- Outer skin of a six-key pad on a laboratory device; users press it with gloves.
- Datum: centre of the key circle, on the flat mounting plane.
- Recess in the housing: a round of 30.7 mm radius, drawn out to a tip of 5.7 mm radius centred 44 mm right and 25 mm down. The skin is bonded there and to the spacer.
- Keys: 17 mm from the centre, every 60 degrees, one straight down. Stem tops are 3 mm wide and stand 0.25 mm above the spacer's face; travel 0.25 mm; the domes click at 1.6 N.
- Spacer openings round the keys: 14 mm. From each, a slot 4 mm wide runs up past the lamp, to at least 9 mm above the key's centre.
- Lamps: 7 mm above each key centre.
- At most 5 N on a key. Keys must be found by touch.
- Wiped with detergent and 70% ethanol. Liquid must not get through.
- Yearly need: 2,000.

One unbroken polyester film seals all six keys and stands up to the wipes. It is embossed hot over a raised tool and trimmed to the recess's outline with 0.2 mm of gap.

Film stiffness adds to the 1.6 N dome, so the film should be thin. It is 0.27 mm, the thinnest the shop can form. The click is then estimated at 3.3 N and the end of travel at 4.1 N, to be tested against the 5 N limit.

Each key is a pillow 11 mm across, raised 0.3 mm, which a gloved finger can find. The stems stand 0.25 mm above the spacer, so the raised inside clears them by 0.05 mm and no switch is preloaded. The pillow's sides slope at 45 degrees, which suits forming, and its 11.6 mm foot leaves a flexing ring inside the 14 mm opening.

Small raised windows of 1.4 mm mark the lamps.

The part in CadQuery (millimetres):

```python
"""Overlay."""

from math import acos, atan2, cos, hypot, pi, radians, sin
import cadquery as cq

PAD_R = 30.5
TIP_X = 44
TIP_R = 5.5
KEY_RING, KEY_D, LAMP_RISE, LAMP_D = 17, 11, 7, 1.4
EMBOSS = 0.3
OVERLAY_T = 0.27
KEYS = [(KEY_RING * cos(a), KEY_RING * sin(a)) for a in (radians(-90 - 60 * i) for i in range(6))]  # the off key comes first
LAMPS = [(x, y + LAMP_RISE) for x, y in KEYS]


def teardrop():
    """Outline of the keypad."""
    tip_y = TIP_R - PAD_R
    upper = pi / 2 - 2 * acos(TIP_X / hypot(TIP_X, tip_y))
    ux, uy = cos(upper), sin(upper)
    return (
        cq.Workplane("XY")
        .moveTo(PAD_R * ux, PAD_R * uy)
        .threePointArc((-PAD_R, 0), (0, -PAD_R))
        .lineTo(TIP_X, -PAD_R)
        .threePointArc((TIP_X + TIP_R, tip_y), (TIP_X + TIP_R * ux, tip_y + TIP_R * uy))
        .close()
    )


def embossed(level):
    """A pillow for each key and a window for each lamp, standing on that level."""
    bumps = cq.Workplane("XY")
    for spots, d in ((KEYS, KEY_D), (LAMPS, LAMP_D)):
        cone = cq.Solid.makeCone(d / 2 + EMBOSS, d / 2, EMBOSS)
        bumps = bumps.add([cone.moved(cq.Location((x, y, level))) for x, y in spots])
    return bumps


result = (
    teardrop()
    .extrude(OVERLAY_T)
    .union(embossed(OVERLAY_T))
    .cut(embossed(0))
)
```
